We need the piece that joins a wafer robot's upright reach shaft to the arm link it swings, and leads vacuum across. Heights are from the shaft's top face, angles from the link's centre line.

- Shaft: 40 mm, with a 26.5 mm register 5 mm deep. Four M3 threads (45 degrees and every 90) and a 2.5 mm vacuum passage (-15 degrees) lie on a 32.5 mm circle.
- Link cover: rests at 39.5 mm, in a 44 mm recess 1 mm deep. It has three M3 screws on a 21 mm circle, at 60, 180 and 300 degrees, and a slot for a 3 mm dowel at radius 16.25, 90 degrees.
- A still pulley with a 45 mm bore surrounds the joint up to 30 mm.
- The vacuum hose's M3 barb leaves sideways at -15 degrees, between pulley and cover.

Loads are 4 N m of torque at peak and 7 N m of tilt. Static from the arm must drain through it. Build rate: 400 a year.

Any error between shaft and link axis shifts the arm's pivot, so both registers are turned in one chucking: a 26.47 mm spigot below and a 43.97 mm body that enters the cover's recess. The body also clears the still pulley by 0.5 mm. The material is 6061-T6, left without anodising so that it conducts.

Four M3 screws hold it to the shaft. Their heads are sunk 16 mm, so 30 mm screws still get 6.5 mm of thread. Three M3 threads in the top take the link. Tilt lifts the cover about one edge: in the worst direction one screw, 32 mm away, takes most of it, at most 7 / 0.032 = 219 N. A pressed dowel fixes the link's heading.

Vacuum rises through a 3.4 mm hole above the shaft's passage, sealed by a 3 x 1 O-ring in a seat 0.8 mm deep. It meets the barb's M3 thread at 34.3 mm, above the pulley. A 7 mm spot face gives the barb a flat to seal on.

CAD program (OpenSCAD, mm):

```openscad
// Shaft neck. z = 0 is the shaft's top face; x points along the barb, which is at -15 degrees from the link's centre line.

$fn = 96;
eps = 0.01;

CLEAR_3 = 3.4;
COUNTERBORE_3 = 6;
SLIP = 0.03;
PIN_SEAT_3 = 2.98;  // reamer for the holes in which dowels stay
FLAT_DEPTH = 0.5;
SHAFT_TOP = 321;
SHAFT_PCD = 32.5;
SHAFT_REGISTER_D = 26.5;
PASSAGE = [SHAFT_PCD / 2, 0];
NECK_DOWEL = [0, SHAFT_PCD / 2];
HOSE_LEAN = 15;  // angle from the barb to the link's centre line
NECK_D = 44;
NECK_SINK = 16;
NECK_PORT_Z = 355.3;
NECK_SPOT_D = 7;
INNER_Z = 325.5;
INNER_FLOOR_T = 6;
INNER_FRAME_H = 28;
INNER_FRAME_Z = INNER_Z + INNER_FLOOR_T;
INNER_COVER_Z = INNER_FRAME_Z + INNER_FRAME_H;
NECK_SCREW_PCD = 21;
NECK_PILOT = 1;
PORT_SEAT = [5.2, 0.8];

// The points of a bolt circle.
function ring(pcd, count, start = 0) =
    [for (k = [0 : count - 1]) pcd / 2 * [cos(start + k * 360 / count), sin(start + k * 360 / count)]];

NECK_SCREWS = ring(SHAFT_PCD, 4, 45);
LINK_SCREWS = ring(NECK_SCREW_PCD, 3, 60);

height = INNER_COVER_Z + NECK_PILOT - SHAFT_TOP;
port = NECK_PORT_Z - SHAFT_TOP;
spigot = SHAFT_REGISTER_D - SLIP;

// A turned piece, from (diameter, z) corners of half its section.
module turned(corners) {
    rotate_extrude()
        polygon([for (c = corners) [c[0] / 2, c[1]]]);
}

// A hole up from z = 0, open at its start.
module bore(d, depth) {
    translate([0, 0, -eps])
        cylinder(d = d, h = depth + eps);
}

module drill(points, z, d, depth) {
    for (p = points)
        translate([p[0], p[1], z])
            rotate([180, 0, 0])
                bore(d, depth);
}

module drill_inward(r, angle, z, d, depth) {
    rotate([0, 0, angle])
        translate([r, 0, z])
            rotate([0, -90, 0])
                bore(d, depth);
}

module counterbore(points, z, sink, depth) {
    drill(points, z, CLEAR_3, depth);
    drill(points, z, COUNTERBORE_3, sink);
}

difference() {
    turned([
        [0, -4], [spigot - 1, -4], [spigot, -3.5], [spigot, 0],
        [NECK_D - 1, 0], [NECK_D - SLIP, 0.5], [NECK_D - SLIP, height - 0.3],
        [NECK_D - 0.6, height], [0, height]
    ]);

    rotate([0, 0, HOSE_LEAN]) {
        counterbore(NECK_SCREWS, height, NECK_SINK, height + eps);
        drill(LINK_SCREWS, height, 3, 10);
        drill([NECK_DOWEL], height, PIN_SEAT_3, 6);
    }

    translate(PASSAGE) {
        bore(CLEAR_3, port);
        bore(PORT_SEAT[0], PORT_SEAT[1]);  // seat of an O-ring 3 x 1
    }
    drill_inward(NECK_D / 2, 0, port, 3, 7);
    drill_inward(NECK_D / 2, 0, port, NECK_SPOT_D, FLAT_DEPTH);
}
```
